- Job: the standing base of a benchtop laboratory instrument. It carries a height-adjustable tower at the back and a spill pan in front.
- Datum: bench z = 0, x from the middle, y rearward. Tower foot and pan both sit at z = 38.
- Tower foot: four M4 screws from above at (±85, 77) and (±110.5, 122).
- Two tower plates, 6.35 thick, outer faces at x = ±124, y = 70 to 129.5, sink to z = 8.5.
- A gas spring's 4 mm rod stands upright at (8, 108), its end at z = 10.5, pushing down with up to 30 N. It is lowered in blind. The spring's 12 mm tube comes down with the tower, to z = 24.5 at the lowest.
- Pan: floor 251 x 200.5, centred at y = -46.5, with a 5 mm socket at (-108, 28) and a slotted one at (-108, -134).
- Four bought rubber feet, 10 high, M4.
- Load: 4.7 kg of instrument and 3 kg of tubes. Buffer splashes, 0 to 40 °C.
- Room: 320 x 350. 1,000 a year.

The load is only about 75 N, but the top must stay flat under tower and pan, and it has many seats. At 1,000 a year a moulded ABS tray puts them all in one piece. It is 280 x 292 mm, open below, with 3 mm walls leaning 6 degrees, which also frees it from the mould.

A grid of 1.8 mm ribs stiffens the top; at 60 % of the wall they leave little sink. M4 inserts go into bosses, since screws cut straight into ABS would wear when feet or tower are refitted.

The tower plates pass through slots with 0.7 mm of room all round. For the gas spring there is a funnel, 15.6 mm wide at the top, that leads the rod into a 4.6 mm socket 5 mm deep, so it finds its place unseen. Down to z = 20.7 the funnel is at least 15 mm wide, so the spring's 12 mm tube sinks in with 1.5 mm of room all round. A rib ties this well to the rear wall. Two tapered pegs locate the pan.

The model, in FreeCAD:

```python
"""Base."""

import math
import FreeCAD as App
import Part
from FreeCAD import Vector

UP = Vector(0, 0, 1)
DOWN = Vector(0, 0, -1)
SIDES = (-1, 1)
DRAFT = 0.6
BASE_W, BASE_FRONT, BASE_REAR, BASE_LOW, BASE_TOP, BASE_LEAN, WALL = 280, -155, 137, 8, 38, 6, 3
RIB_T, RIB_LOW, RIBS_X, RIBS_Y = 1.8, 14, (-100, -35, 35, 100), (-120, -48, 22, 100)
FOOT_H = 10
REAR_FEET_Y = 122
FEET = [(x, y) for x in (RIBS_X[0], RIBS_X[-1]) for y in (RIBS_Y[0], REAR_FEET_Y)]
GAS_AT = (8, 108)
WELL_D, WELL_WALL, WELL_LOW, SOCKET_D, SOCKET_DEEP = 15, 2.5, 10.5, 4.6, 5  # a funnel in the base leads its rod into a socket
PLATE_OUT = 124
PLATE_T = 6.35
PLATE_FRONT = 70
PLATE_REAR = 129.5
PLATE_IN = PLATE_OUT - PLATE_T
SKIRT_SCREWS = [(s * x, y) for s in SIDES for x, y in ((85, 77), (110.5, 122))]
RACK_Y = -53
LOCATORS = [(a * 108, b * 81) for a in SIDES for b in SIDES]


def block(x0, x1, y0, y1, z0, z1, draft=0, r=0):
    """A pad or pocket that starts at z0 and narrows by its draft toward z1."""
    x0, x1 = sorted((x0, x1))
    inset = abs(z1 - z0) * tan(draft)
    low, high = (0, inset) if z1 > z0 else (inset, 0)
    # a wedge narrows along its Y, so it is turned upright
    solid = Part.makeWedge(x0 + low, min(z0, z1), -y1 + low, -y1 + high, x0 + high,
                           x1 - low, max(z0, z1), -y0 - low, -y0 - high, x1 - high)
    solid = solid.rotated(Vector(0, 0, 0), Vector(1, 0, 0), 90)
    if r:
        solid = solid.makeFillet(r, [e for e in solid.Edges if abs(e.CenterOfMass.z - (z0 + z1) / 2) < 0.01])
    return solid


def boss(start, way, d, length, draft=0):
    """A round pad that narrows by its draft along way."""
    if draft:
        return Part.makeCone(d / 2, d / 2 - length * tan(draft), length, Vector(*start), way)
    return Part.makeCylinder(d / 2, length, Vector(*start), way)


def turned(profile):
    """Revolves a half section of (radius, z) about Z."""
    points = [Vector(r, 0, z) for r, z in profile]
    return Part.Face(Part.makePolygon(points + points[:1])).revolve(Vector(0, 0, 0), UP, 360)


def tan(degrees):
    return math.tan(math.radians(degrees))


half, under = BASE_W / 2, BASE_TOP - WALL
base = block(-half, half, BASE_FRONT, BASE_REAR, BASE_LOW, BASE_TOP, BASE_LEAN)
base = base.makeFillet(2, [e for e in base.Edges if e.CenterOfMass.z > BASE_LOW + 1])
base = base.cut(block(WALL - half, half - WALL, BASE_FRONT + WALL, BASE_REAR - WALL, BASE_LOW, under, BASE_LEAN))

for x in RIBS_X:  # ribs
    base = base.fuse(block(x - RIB_T / 2, x + RIB_T / 2, BASE_FRONT + 3.2, BASE_REAR - 3.2, under, RIB_LOW, DRAFT))
for y in RIBS_Y:
    end = PLATE_IN - 2 if y > PLATE_FRONT else half - 3.2
    base = base.fuse(block(-end, end, y - RIB_T / 2, y + RIB_T / 2, under, RIB_LOW, DRAFT))
base = base.removeSplitter()

for x, y in FEET:  # bosses on crossed ribs, for the inserts of the rubber feet
    for pad in (
        boss((x, y, under), DOWN, 9.5, under - FOOT_H, DRAFT),
        block(x - 10, x + 10, y - RIB_T / 2, y + RIB_T / 2, under, FOOT_H, DRAFT),
        block(x - RIB_T / 2, x + RIB_T / 2, y - 10, y + 10, under, FOOT_H, DRAFT),
    ):
        base = base.fuse(pad).removeSplitter()
    base = base.cut(boss((x, y, FOOT_H), UP, 5, 6))
    base = base.cut(boss((x, y, FOOT_H), UP, 4.6, under - FOOT_H, DRAFT))

for x, y in SKIRT_SCREWS:  # seats of the tower foot's inserts
    base = base.fuse(boss((x, y, under), DOWN, 9.5, 7, DRAFT)).removeSplitter()
    base = base.cut(boss((x, y, BASE_TOP), DOWN, 5, 6))
    base = base.cut(boss((x, y, BASE_TOP), DOWN, 4.4, 8))

for s in SIDES:  # the side plates sink through these
    base = base.cut(block(s * (PLATE_IN - 0.7), s * (PLATE_OUT + 0.7), PLATE_FRONT - 0.7, PLATE_REAR + 0.7, BASE_TOP, under, r=0.8))

throat = WELL_LOW + SOCKET_DEEP  # the gas spring's well, on a rib of its own
bowl = throat + (WELL_D - SOCKET_D) / 2
base = base.fuse(block(GAS_AT[0] - RIB_T / 2, GAS_AT[0] + RIB_T / 2, GAS_AT[1], BASE_REAR - 3.2, under, RIB_LOW, DRAFT)).removeSplitter()
outer, inner = [
    turned([(0, WELL_LOW - grow), (SOCKET_D / 2 + grow - 0.1, WELL_LOW - grow), (SOCKET_D / 2 + grow, throat - 0.4 * grow),
            (WELL_D / 2 + grow, bowl - 0.4 * grow), (WELL_D / 2 + grow + 0.3, top), (0, top)]).translated(Vector(*GAS_AT, 0))
    for grow, top in ((WELL_WALL, under), (0, BASE_TOP))
]
base = base.fuse(outer).removeSplitter().cut(inner)

for x, y in LOCATORS[:2]:  # pegs that locate the pan
    base = base.fuse(boss((x, RACK_Y + y, BASE_TOP), UP, 4.6, 4, 5))

result = base.removeSplitter()
Part.show(result)
```
